Two side plates form the hip arm of a gait trainer; this is the left one of each pair, 200 a year. Positions are x forward and y up from the hip axis; depths are from the leg's plane.

- Arm block: 64 mm across the pair, from x = -355 to -335. M6 screws at y = -7.5, 7 and 21.5; 8 mm dowels at -21 and 35.
- Hip bearing 25 × 47 × 12, inner face at depth 20.5.
- Drive bush, 12 mm outside, at (-293, -38), flange seat at depth 18.1; 0.9 kN.
- Stop post's 10 mm spigot at (-43.99, -13.45).
- Spacer posts with M5 screws at (-169, 5) and (-80, -20).
- Switches M5x0.5 at (-9, 32) and (-12, 41); sensor board on M3 at (±29, 0).
- Cover ties, 8.5 mm holes, at (-324, -5), (-169, 36) and (-68, 10).
- Moment at the arm block: 84 N m in the plate's plane.
- Keep it light; it hangs far ahead of its support.

Bearing, drive bush and stop post must stay in line with those in the opposite plate. All their bores are therefore milled in one plate of 6061, and two dowels place it on the arm block.

The web is 10 mm thick, from depth 32 to 42. The bearing and the drive bush sit further in, so the plate has bosses toward the leg: 58 mm across for the bearing, with a 1.5 mm lip as its shoulder, and 20 mm for the bush. Solid bosses avoid loose spacers that could shift.

Two windows with 14 mm corners take weight out of the middle. The larger is 70 mm high in a web about 113 mm high. What is left has a section modulus of about 16,000 mm³, so 84 N m gives 5 MPa. The plate is weakest at the arm block, where it is only 74 mm high: through the row of screw and dowel holes about 4,600 mm³ is left, and 84 N m gives 18 MPa. 6061-T6 yields at about 240 MPa, so that holds too. Screw heads are counterbored into the outer face.

The model, in build123d:

```python
"""Left hip plate: drawn as the right one on +z, then mirrored, so a depth from the leg's plane is -z in the result."""

import math
from build123d import *

FRAME_BEHIND = 439
CARRIAGE_X = (2, 59)
BEAM_T = 25
TRUNNION_BUSH_D = 12
PIN_D = 8
PIVOT = {"hip": (-293, -38), "knee": (48, 194)}  # on the upper link, from the joint's axis
BEARING = {"hip": (25, 47, 12, 32), "knee": (20, 42, 12, 27)}  # 6005 and 6004: bore, outside, width, inner ring
HUB_W = {"hip": 41, "knee": 28}  # over the link's bosses
PLATE_Z = {"hip": (32, 42), "knee": (18.1, 26.1)}
BOSS_R, SHOULDER = {"hip": 29, "knee": 26}, 1.5
BOARD_SCREW = 29
BOARD_WAY = {"hip": (-1, 0), "knee": (0, 1)}
SWITCH_D = 5
SWITCH_RADII, SWITCH_ANGLE = {"hip": (33, 43), "knee": (54, 65)}, {"hip": 106, "knee": -57}  # two channels over one cam of the lower link
STOP_AT = {"hip": (46, 197), "knee": (38, -80)}  # radius and angle of the one post that ends both ways
STOP_POST = {"hip": (12, 10), "knee": (10, 8)}
ARM_REAR = CARRIAGE_X[1] + BEAM_T - FRAME_BEHIND
ARM_BLOCK_T, ARM_BLOCK_Y, ARM_BLOCK_SCREWS, ARM_BLOCK_DOWELS = 20, (-30, 44), (-7.5, 7, 21.5), (-21, 35)
HIP_PLATE = [(47, 45, 46), (-150, 56, 600), (ARM_REAR, ARM_BLOCK_Y[1], 0), (ARM_REAR, ARM_BLOCK_Y[0], 0), (-333, ARM_BLOCK_Y[0], 9), (-308, -62, 20),
             (-100, -62, 30), (-62, -33, 20), (47, -57, 46)]
HIP_WINDOWS = [(-227, -5, 96, 70), (-130, -8, 60, 64)]  # middle and size
SPACER_POSTS = [(-169, 5), (-80, -20)]
COVER_TIES = [(-324, -5), (-169, 36), (-68, 10)]
TIE_HOLE = 8.5
PITCH = {3: 0.5, 4: 0.7, 5: 0.8, 6: 1, 8: 1.25, 10: 1.5, 12: 1.75, 14: 2}
TAP_DRILL = {3: 2.5, 4: 3.3, 5: 4.2, 6: 5, 8: 6.8, 10: 8.5, 12: 10.2, 14: 12}
CLEAR = {3: 3.4, 4: 4.5, 5: 5.5, 6: 6.6, 8: 9, 10: 11, 14: 14.5}
COUNTERBORE = {4: 8, 5: 9.5, 6: 11, 8: 14, 10: 17.5}
HEAD_DEPTH = {4: 4.2, 5: 5.5, 6: 6.5, 8: 9, 10: 10}
LEAD_IN = 0.5
DOWEL_PLAY = 0.02
PRESS = 0.02
UP, DOWN = (Align.CENTER, Align.CENTER, Align.MIN), (Align.CENTER, Align.CENTER, Align.MAX)
Z = Vector(0, 0, 1)


def spots(way, *points):
    """Places on a face, each with its z pointing out of the work."""
    return [Location(Plane(point, z_dir=way)) for point in points]


def polar(radius, angle):
    return radius * math.cos(math.radians(angle)), radius * math.sin(math.radians(angle))


def outline(corners, inset=0):
    """A face inside corners (x, y, radius), taken anticlockwise; inset moves a fully rounded outline inward."""
    turns = []
    for before, (x, y, radius), after in zip(corners[-1:] + corners[:-1], corners, corners[1:] + corners[:1]):
        here = Vector(x, y)
        a, b = (here - Vector(*before[:2])).normalized(), (Vector(*after[:2]) - here).normalized()
        run = radius * math.tan(math.radians(a.get_angle(b)) / 2)
        turns.append((here - a * run + Z.cross(a) * inset, a, here + b * run + Z.cross(b) * inset, radius))
    edges = []
    for (start, way, end, radius), (following, *_) in zip(turns, turns[1:] + turns[:1]):
        if radius:
            edges.append(Edge.make_tangent_arc(start, way, end))
        edges.append(Edge.make_line(end, following))
    return Face(Wire(edges))


def rectangle(x0, x1, y0, y1, *radii):
    """Corners of a rectangle, from the lower left; one radius for all or one for each."""
    radii = (radii or (0,)) * 4
    return [(x0, y0, radii[0]), (x1, y0, radii[1]), (x1, y1, radii[2]), (x0, y1, radii[3])]


def slab(corners, start, end, plane=Plane.XY, mode=Mode.ADD):
    extrude(plane.offset(start) * outline(corners), amount=end - start, dir=plane.z_dir, mode=mode)


def boss(at, d, start, end, mode=Mode.ADD):
    with Locations((*at, start)):
        Cylinder(d / 2, end - start, align=UP, mode=mode)


def drill(places, d, depth):
    with Locations(*places):
        Cylinder(d / 2, depth, align=DOWN, mode=Mode.SUBTRACT)


def countersink(places, d, wide):
    with Locations(*places):
        Cone(d / 2, wide / 2, (wide - d) / 2, align=DOWN, mode=Mode.SUBTRACT)


def seat(places, d, depth):
    """A bore that fits, with its lead-in."""
    drill(places, d, depth)
    countersink(places, d, d + 2 * LEAD_IN)


def tap(places, d, depth):
    """A blind thread, drilled three pitches deeper."""
    drill(places, d, depth)
    drill(places, TAP_DRILL[d], depth + 3 * PITCH[d])


def counterbore(places, d, through, depth=None):
    drill(places, CLEAR[d], through)
    drill(places, COUNTERBORE[d], depth or HEAD_DEPTH[d])


BOARD_HOLES = {joint: [(s * BOARD_SCREW * a, s * BOARD_SCREW * b) for s in (-1, 1)] for joint, (a, b) in BOARD_WAY.items()}
TRUNNION_Z = PLATE_Z["knee"][0]
SWITCHES = {joint: [polar(radius, SWITCH_ANGLE[joint]) for radius in radii] for joint, radii in SWITCH_RADII.items()}


def joint_features(joint):
    """Bearing boss and seat, bores for trunnion and stop post, and the threads for board and switches in a side plate that lies on +z."""
    (_, outside, *_), (inner, outer), floor = BEARING[joint], PLATE_Z[joint], HUB_W[joint] / 2
    boss((0, 0), 2 * BOSS_R[joint], floor - SHOULDER, inner)
    seat(spots(Z, (0, 0, outer)), outside - PRESS, outer - floor)
    drill(spots(Z, (0, 0, outer)), outside - 6, outer)
    seat(spots(-Z, (*PIVOT[joint], TRUNNION_Z)), TRUNNION_BUSH_D, outer - TRUNNION_Z)
    seat(spots(-Z, (*polar(*STOP_AT[joint]), inner)), STOP_POST[joint][1], outer - inner)
    drill(spots(Z, *[(a, b, outer) for a, b in SWITCHES[joint]]), SWITCH_D, outer - inner)  # M5x0.5
    tap(spots(Z, *[(a, b, outer) for a, b in BOARD_HOLES[joint]]), 3, 5.2)


ARM_BLOCK_HOLES, ARM_BLOCK_PINS = ([(ARM_REAR + ARM_BLOCK_T / 2, y) for y in heights] for heights in (ARM_BLOCK_SCREWS, ARM_BLOCK_DOWELS))


def make_right_hip_plate():
    """The plate on the right of each hip arm; it serves as outer plate on one leg and as inner plate on the other."""
    inner, outer = PLATE_Z["hip"]
    with BuildPart() as part:
        slab(HIP_PLATE, inner, outer)
        boss(PIVOT["hip"], 20, TRUNNION_Z, inner)
        for x, y, length, height in HIP_WINDOWS:
            slab(rectangle(x - length / 2, x + length / 2, y - height / 2, y + height / 2, 14), inner, outer, mode=Mode.SUBTRACT)
        joint_features("hip")
        counterbore(spots(Z, *[(a, b, outer) for a, b in SPACER_POSTS]), 5, outer - inner)
        counterbore(spots(Z, *[(a, b, outer) for a, b in ARM_BLOCK_HOLES]), 6, outer - inner)
        seat(spots(-Z, *[(a, b, inner) for a, b in ARM_BLOCK_PINS]), PIN_D + DOWEL_PLAY, outer - inner)
        seat(spots(Z, *[(a, b, outer) for a, b in COVER_TIES]), TIE_HOLE, outer - inner)
    return part.part


shape = make_right_hip_plate()
plane = Plane.XY

with BuildPart() as part:
    add(shape)
    mirror(about=plane, mode=Mode.REPLACE)

result = part.part
```
